At each end of a series of AAA cells in a toy, a contact leads the current to a wire: 0.4 A when driving, up to 1.5 A for moments. The same part serves both ends. At one it meets a plus pole; at the other a coil spring with a 3.2 mm bore is soldered to it and must be centred on the cell's axis. Cells press on it with 1.9 to 3.8 N. It is pushed into a plastic slot in the bay's end wall, 10.0 mm long at the height of the cell's axis and 0.4 mm wide at its floor, which lies 5.3 mm below that axis. A 2.2 mm wide opening leads on through the 1.5 mm thick floor to the wire's side. It must stay in without glue. 200,000 a year.

One shape has to suit a plus pole and a spring, so I form a hollow pip on the cell's axis, 0.7 mm high. It reaches forward to meet the pole. Its foot is 3.1 mm across, which centres the 3.2 mm spring for soldering.

The plate is 0.3 mm steel strip, 9.4 x 10.6 mm, to fit the slot. Mild steel forms and solders easily, and nickel plating keeps rust off and the contact resistance low. Copper alloys conduct better, but at 1.5 A over a few millimetres it makes no difference.

A pointed barb on each side edge stands out 0.4 mm. Over both barbs the plate measures 10.2 mm against the slot's 10.0, so each bites about 0.1 mm into the plastic and holds without glue.

A 2 mm tag runs on 3.4 mm past the plate. It comes out 1.9 mm behind the floor, where a 0.9 mm hole takes the stripped wire for soldering. A stamping tool blanks and forms all of this from strip.

The part in CadQuery (millimetres):

```python
"""End contact. The cell's axis is z, which points toward the cell; y points down, to the slot's floor."""

import cadquery as cq

CELL_PITCH = 10.8
CONTACT_T = 0.3
CONTACT_W = 10.6
CONTACT_H = 9.4
CONTACT_CORNER = 0.5
PIP_D, PIP_H = 1.7, 0.7  # meets a plus pole, or centres a spring
BARB_H = 0.4
BARB_W = 2
TAG_W, TAG_L, TAG_HOLE = 2, 3.4, 0.9
TAG_EYE = CONTACT_W / 2 + TAG_L - TAG_W / 2
BASE = (True, True, False)
cells = 1

t, length = CONTACT_T, CONTACT_H + (cells - 1) * CELL_PITCH
plate = (
    cq.Workplane("XY")
    .box(length, CONTACT_W, t, centered=BASE)
    .edges("|Z")
    .fillet(CONTACT_CORNER)
    .translate((CONTACT_H / 2 - length / 2, 0, 0))
)
for end, out in ((CONTACT_H / 2, 1), (CONTACT_H / 2 - length, -1)):  # barbs that bite into the slot
    barb = (
        cq.Workplane("XY")
        .polyline([(end, -out * BARB_W / 2), (end + out * BARB_H, 0), (end, out * BARB_W / 2)])
        .close()
        .extrude(t)
    )
    plate = plate.union(barb)
if cells == 1:
    tag = (
        cq.Workplane("XY")
        .box(TAG_W, TAG_L + 2, t, centered=BASE)
        .edges("|Z")
        .fillet(CONTACT_CORNER)
        .translate((0, (CONTACT_W + TAG_L - 2) / 2, 0))
    )
    eye = cq.Workplane("XY").center(0, TAG_EYE).circle(TAG_HOLE / 2).extrude(t)
    plate = plate.union(tag).cut(eye)

pip = cq.Solid.makeCone(PIP_D / 2 + PIP_H, PIP_D / 2, PIP_H)
pips = (
    cq.Workplane("XY")
    .pushPoints([(-k * CELL_PITCH, 0) for k in range(cells)])
    .eachpoint(lambda loc: pip.moved(loc))
)
plate = plate.union(pips.translate((0, 0, t))).cut(pips)

result = plate
```
